Inside each steering column of the mower, a 17 mm drive shaft turns in two pairs of ball bearings, one low and one high. A bolt in the shaft's top end pulls a pulley down onto the upper pair. That pull, about 8 kN, has to reach the lower pair without loading the balls. Design the piece between them.

From the top face of the lower pair, the datum, to the underside of the upper pair is 81 mm. Inner rings are 17 mm in the bore, and may be touched up to 21 mm across. The column around the shaft has a 25 mm bore and does not turn with it. The outer rings seat against two shoulders in the column, which are 81 mm apart as well. The bearings are sealed, the space is dry, and nobody reaches it without taking the column apart. 1,200 a year.

The pull must pass from inner ring to inner ring, so this is a tube round the shaft, turning with it.

The rings allow 21 mm outside, and I take 20. That leaves 2.5 mm all round to the fixed column. The bore is 18 mm, so the tube slips over the 17 mm shaft with 0.5 mm to spare. Its section is 60 mm², and 8 kN gives 134 MPa. S355 carries that with more than twice in hand, and at 81 mm long a 20 mm tube is too stocky to buckle.

Those are sizes for drawn tube, which needs only facing to length. Both ends must be square to the axis, because a slanting face would tilt the bearing rings and bend the shaft as the bolt is tightened. Tumbling takes off the burrs, and blackening suits a dry space.

The length needs a limit too. If the tube is shorter than the distance between the column's shoulders, the bolt squeezes the balls against them, and 8 kN alone shortens it by 0.05 mm. The 81 mm in the model is therefore slightly too short: face the tube to between 81.05 and 81.15 mm, and keep the column's shoulders no more than 81.00 mm apart. The upper pair's outer rings then stop just short of their shoulder. Press that pair in by inner and outer rings at once, and only until the inner ones meet the tube: forcing the outer rings home would load the balls the other way.

The model, in CadQuery:

```python
"""Bearing tube. Takes the pull of the pulley's bolt from inner ring to inner ring, past the balls.
z counts up from the underside of the column's flange, so the datum, the lower pair's top face, is at z = 22. TUBE_L is the column's length."""

import cadquery as cq

BEARINGS = {6003: (17, 35, 10), 6006: (30, 55, 13), 6203: (17, 40, 12), 6204: (20, 47, 14), 6205: (25, 52, 15), 6206: (30, 62, 16), 6903: (17, 30, 7)}
BEARING_TUBE_D = 20
SPACER_TUBE_BORE = 18
TUBE_L = 117

PAIR_FOOT, PAIR_L = 8, 2 * BEARINGS[6903][2]  # the underside of the lower pair, and the height of a pair
PAIR_TOP = PAIR_FOOT + PAIR_L
TOP_SEAT = TUBE_L - PAIR_L

result = (
    cq.Workplane("XY", origin=(0, 0, PAIR_TOP))
    .circle(BEARING_TUBE_D / 2)
    .circle(SPACER_TUBE_BORE / 2)
    .extrude(TOP_SEAT - PAIR_TOP)
)
```
